Brings one of eight optical filters into a photometer's beam, or blocks the beam for a dark reading.

- Filters: 12.7 mm in diameter, 3 mm thick, bonded in.
- The beam passes 25 mm from the axis, through a 5 mm opening.
- Turned by a 1.8° stepper giving 0.03 N m at 360°/s. Its shaft is 5 mm thick, with a flat.
- Datum: the open face of the box, where the motor's plate sits. The cavity is 69 mm wide and 10 mm deep; the photodiode stands 1 mm into it, and the heads of the motor's four screws 2.5 mm, 16 mm from the axis. The far wall is 2.7 mm thick with a 15 mm hole on the axis. The shaft ends 17 mm in.
- The wheel goes onto the motor before the box closes over it.
- No stray light or reflections.
- 200 a year.

Nine places at 40° give eight filters and one solid blank, which serves for both the dark reading and the home position. I mill the wheel from aluminium plate in two set-ups and anodise it black.

At 25 mm radius the filter pockets, 12.8 mm wide, keep 4.3 mm of metal between them. With a 66 mm outside the rim is 1.6 mm, and 1.5 mm stays free to the cavity. The disc is 5 mm thick: each pocket is 3.5 mm deep, so the filter lies below the surface on a ledge round a 10 mm hole.

Forty degrees isn't a whole number of motor steps. Half a step off moves the hole 0.4 mm, and it has 2.5 mm to spare round the beam.

A 14 mm hub, 6 mm long, runs through the box wall's hole. It puts the M3 set screw beyond the disc, where a key reaches it before the box goes on.

CAD program (CadQuery, mm):

```python
"""Filter wheel. z = 0 is the disc's face toward the motor, 3.5 mm inside the box's open face; +z points to the box's far wall."""

import cadquery as cq

FILTER_R = 25
FILTER_D = 12.7
FILTER_PLACES = 9
FILTER_HUB_D, FILTER_HUB_TOP, FILTER_SCREW_Z = 14, 11, 8

wheel = (
    cq.Workplane("XY")
    .circle(66 / 2)
    .extrude(5)
    .faces(">Z")
    .workplane()
    # the ninth place is the dark reading, and the wheel's home
    .polarArray(FILTER_R, 90, 360 / FILTER_PLACES, FILTER_PLACES - 1, fill=False)
    .cboreHole(10, FILTER_D + 0.1, 5 - 1.5)
    .faces(">Z")
    .workplane()
    .circle(FILTER_HUB_D / 2)
    .extrude(FILTER_HUB_TOP - 5)
    .faces(">Z")
    .workplane()
    .hole(5.02)
)

# M3 set screw
screw_hole = (
    cq.Workplane("XZ", origin=(0, FILTER_HUB_D / 2, FILTER_SCREW_Z))
    .circle(3 / 2)
    .extrude(FILTER_HUB_D / 2)
)

result = wheel.cut(screw_hole)
```
